- Job: the gripping end of a small vacuum cup on a take-out robot. It seals on a moulded part and passes air to a metal stem above.
- Datum: the flat shoulder at the top of the stem, 7.2 mm across; depths run down from it on the centre line.
- Stem: 4.5 mm across down to 2.5 mm. Two barbs with 5.5 mm crests have square backs at 2.5 and 5.0 mm. The 4.0 mm nose ends at 7.3 mm. Air hole 2 mm.
- Lip plane: no deeper than 15 mm. Smooth patch on the part: 13 mm across.
- Lift 0.18 kg slowly from a level face at -0.6 bar, factor two.
- Stay on the stem under a straight 9 N pull, yet come off by hand when worn.
- Follow faces 10 degrees off square and 1 mm of height error in all.
- Faces reach 120 °C; no dark marks on white parts.
- 20,000 a year, at low cost.

The lift needs 3.5 N, or 59 mm² at -0.6 bar. I count on 80 per cent of the free diameter, so the sealing edge is 10.8 mm and the lip 11.5 mm.

Unpigmented silicone stands the heat and has no carbon black to rub off. It is compression moulded in flat plates without slides, parting at the lip's widest line and at the bead on the sleeve's foot, so flash stays off the sealing face.

The cone thins toward the rim, and its crown stops the stroke at 1.5 mm. Tilt goes into a 4.3 mm neck, which lies wholly below the stem's nose. Its 1.15 mm wall sees 0.8 MPa at 9 N.

The 4.3 mm socket is stretched 28 per cent by the crests, which seals it. Its top 2.4 mm narrows to 3.8 mm, and that square shoulder catches behind the upper barb with 0.1 mm of play. At 7.8 mm deep, it still clears the nose when stretching shortens it. The holding force still needs a pull test.

The model, in CadQuery:

```python
"""Cup. Its z = 0 is the plane of the free lip, and z runs up to the stem's shoulder, the datum, at 12.8."""

import math
import cadquery as cq

BARB_BACKS = (2.5, 5.0)  # below the stem's shoulder
CUP_HEIGHT = 12.8
LIP_D = 11.5
LIP_RADIUS = 0.2
SEAL_D = 10.8  # inner edge of the lip's sealing land
CONE_ANGLE = 33
CROWN_D = 4.6  # the work settles against this flat; the cone's wall is 0.9 there
CROWN_Z = 1.5
NECK_D = 4.3
NECK_RADIUS = 0.4
NECK_BORE_D = 2.0
FOOT_Z = 4.0
FOOT_D = 5.6
BEAD_RADIUS = 0.15  # the ridge of the mould's level parting
TAPER_Z = 7.5  # the foot widens into the straight sleeve up to here
SLEEVE_D = 6.5  # drawn unstretched, as the mould must make it; on the barbs it swells to between 7.2 and 7.3
RIM_RADIUS = 0.5
SOCKET_D = 4.3  # the crests stretch it by 28%
SOCKET_DEPTH = 7.8  # the stretched sleeve is up to 0.4 shorter, and its floor still clears the nose
SOCKET_CHAMFER = 0.3
COLLAR_D = 3.8  # the socket's narrow mouth, whose square shoulder catches behind the upper barb
COLLAR_PLAY = 0.1  # between that shoulder and the barb's back
COLLAR_RADIUS = 0.1  # at the shoulder's root
INNER_RADIUS = 0.5
SOCKET_FLOOR_Z = CUP_HEIGHT - SOCKET_DEPTH
COLLAR_Z = CUP_HEIGHT - BARB_BACKS[0] + COLLAR_PLAY
CONE_BASE_R = LIP_D / 2 - LIP_RADIUS + LIP_RADIUS / math.tan(math.radians(CONE_ANGLE / 2))
NECK_Z = (CONE_BASE_R - NECK_D / 2) * math.tan(math.radians(CONE_ANGLE))


def corner(radius, height):
    """Selects the vertex of a sketch at the given radius and height."""
    return cq.selectors.NearestToPointSelector((radius, height, 0))


bead_top = (FOOT_D / 2, FOOT_Z + 2 * BEAD_RADIUS)
taper_top = (SLEEVE_D / 2, TAPER_Z)
rim = (SLEEVE_D / 2, CUP_HEIGHT)

# Lip, cone, neck, bead and sleeve
outline = (
    cq.Workplane("XY")
    .moveTo(0, 0)
    .lineTo(0, CUP_HEIGHT)
    .lineTo(*rim)
    .lineTo(*taper_top)
    .tangentArcPoint(bead_top, relative=False)
    .threePointArc((FOOT_D / 2 + BEAD_RADIUS, FOOT_Z + BEAD_RADIUS), (FOOT_D / 2, FOOT_Z))
    .lineTo(NECK_D / 2, FOOT_Z)
    .lineTo(NECK_D / 2, NECK_Z)
    .lineTo(CONE_BASE_R, 0)
    .close()
)
outside = (
    cq.Sketch()
    .face(outline.val())
    .vertices(corner(NECK_D / 2, NECK_Z) + corner(NECK_D / 2, FOOT_Z))
    .fillet(NECK_RADIUS)
    .reset()
    .vertices(corner(CONE_BASE_R, 0))
    .fillet(LIP_RADIUS)
    .reset()
    .vertices(corner(*rim))
    .fillet(RIM_RADIUS)
    .reset()
)
cup = cq.Workplane("XZ").placeSketch(outside).revolve(360, (0, 0, 0), (0, 1, 0))

# Suction chamber, neck bore, and socket with its collar
inside = (
    cq.Sketch()
    .polygon(
        [
            (0, 0),
            (SEAL_D / 2, 0),
            (CROWN_D / 2, CROWN_Z),
            (NECK_BORE_D / 2, CROWN_Z),
            (NECK_BORE_D / 2, SOCKET_FLOOR_Z),
            (SOCKET_D / 2, SOCKET_FLOOR_Z),
            (SOCKET_D / 2, COLLAR_Z),
            (COLLAR_D / 2, COLLAR_Z),
            (COLLAR_D / 2, CUP_HEIGHT - SOCKET_CHAMFER),
            (COLLAR_D / 2 + SOCKET_CHAMFER, CUP_HEIGHT),
            (0, CUP_HEIGHT),
            (0, 0),
        ]
    )
    .vertices(corner(CROWN_D / 2, CROWN_Z) + corner(SOCKET_D / 2, SOCKET_FLOOR_Z))
    .fillet(INNER_RADIUS)
    .reset()
    .vertices(corner(SOCKET_D / 2, COLLAR_Z))
    .fillet(COLLAR_RADIUS)
    .reset()
)
cup = cup.cut(cq.Workplane("XZ").placeSketch(inside).revolve(360, (0, 0, 0), (0, 1, 0)))

result = cup
```
